Background: a lifting machine has many pivot pins and guide rods, whose ends are 20, 25 or 30 mm in diameter. Something must close their ends and keep them from walking out sideways.

Requirements:
- One part for all three diameters, 2,520 a year.
- Each pin ends about flush with the plate or keeper round it, and has an M8 thread in its end.
- The fixing screw is countersunk, M8 x 20, and must not stand proud, because hoses and hands pass close by.
- Axial load: at most the weight of the heaviest pane, 4.1 kN.
- Outdoors, and taken off now and then for new bushes.

A plain disc does this, and at 2,520 a year it should come off a bar lathe in one go. It is S355, 40 mm in diameter and 7 mm thick.

The diameter follows from the largest pin: 40 mm overlaps a 30 mm hole by 5 mm all round. After the edge chamfer that ring has about 490 mm², so 4.1 kN presses it with 8 MPa. The M8 screw is the more heavily loaded piece, at 4,100 / 36.6 = 112 MPa.

The thickness follows from the screw. Its head needs a countersink 4.5 mm deep and 18 mm wide, and 2.5 mm of straight hole remains below. The outer edge has a 2 mm chamfer, and the discs are tumbled so that no burr cuts a hose. Zinc plating lets them come off again after seasons in the rain.

CAD program (build123d, mm):

```python
"""Pin cap."""

import math
from build123d import *

CAP_D = 40
CAP_T = 7


def sin(angle):
    return math.sin(math.radians(angle))


def tan(angle):
    return math.tan(math.radians(angle))


def closed(runs):
    """A face from (start, middle, end) arcs or (point,) corners, with lines between them."""
    edges = []
    for run, following in zip(runs, runs[1:] + runs[:1]):
        if len(run) == 3:
            edges.append(Edge.make_three_point_arc(*run))
        if (run[-1] - following[0]).length > 1e-6:
            edges.append(Edge.make_line(run[-1], following[0]))
    face = Face(Wire(edges))
    return face if face.normal_at().Z > 0 else -face


def outline(*corners):
    """A polygon of (x, y) corners; a third number rounds that corner, or chamfers it if negative."""
    points, runs = [Vector(c[:2]) for c in corners], []
    for k, (corner, here) in enumerate(zip(corners, points)):
        back, ahead = (points[k - 1] - here).normalized(), (points[(k + 1) % len(points)] - here).normalized()
        size, half = corner[2] if len(corner) > 2 else 0, back.get_angle(ahead) / 2
        if size > 0:
            middle = here + (back + ahead).normalized() * (size / sin(half) - size)
            runs.append((here + back * size / tan(half), middle, here + ahead * size / tan(half)))
        else:
            runs += [(here - back * size,), (here - ahead * size,)] if size else [(here,)]
    return closed(runs)


def profile(*corners):
    """Half the section of a round piece: (radius, z) corners as for outline."""
    return Plane.XZ * outline(*corners)


with BuildPart() as cap:
    revolve(profile((4.5, 0), (CAP_D / 2, 0, -0.5), (CAP_D / 2, CAP_T, -2), (9, CAP_T), (4.5, CAP_T - 4.5)))

result = cap.part
```
